Please design the plain bearing for the upper end of a valve drive's pinion. The shaft is 15.96 mm in diameter and turns 90° back and forth. The bearing is pressed from below into a Ø20 seat in the aluminium housing, 7 mm deep.

Just beneath it a cam strikes a stop screw, which loads the bearing with up to 3,300 N, always toward the same side of the housing. It can get as warm as 80 °C, and is greased once for life.

The shaft goes in from below after the bearing, with an O-ring 17.2 mm across already on it. That ring has to pass through undamaged. Each drive has one such bearing, so the need is 6,000 a year.

The load settles the material: 3,300 N on 16 × 5.1 mm is 40 MPa, too much for plain acetal at 80 °C. Glass-filled polyamide with solid lubricant carries it, though with little in hand when warm, and can be moulded.

The bearing is 6.9 mm long and 20.08 mm outside, for a light press fit, with a taper at its leading end. Its bore is moulded at 16.28 mm because pressing closes it by about 0.1 mm. The lower 1.8 mm opens to 17.6 mm, so the 17.2 mm O-ring enters without being caught on an edge.

A flat 0.6 mm deep on the outside takes the moulding gate and keeps its stub off the seat. The flat is fitted a quarter turn away from the load, so neither it nor the weld line opposite is in the loaded zone.

The part in CadQuery (millimetres):

```python
"""Upper bearing. Its mouth leads the pinion's O-ring in; the press fit closes its bore by 0.1."""

import cadquery as cq

SLEEVE_D = 20
SLEEVE_L = 7
GATE_FLAT = 0.6  # on the upper bearing, keeps the gate's vestige off its seat
SHAFT_D = 16

inner, outer, length = SHAFT_D / 2 + 0.14, SLEEVE_D / 2 + 0.04, SLEEVE_L - 0.1

# The (r, z) outline revolved about z.
bearing = (
    cq.Workplane("XZ")
    .polyline([(inner + 0.65, 0), (outer, 0), (outer, length - 0.6), (outer - 0.2, length), (inner, length), (inner, 1.8)])
    .close()
    .revolve(360, (0, 0, 0), (0, 1, 0))
)
flat = (
    cq.Workplane("YZ", origin=(GATE_FLAT - outer, 0, 0))
    .rect(4 * outer, 4 * length)
    .extrude(-outer)
)

result = bearing.cut(flat)
```
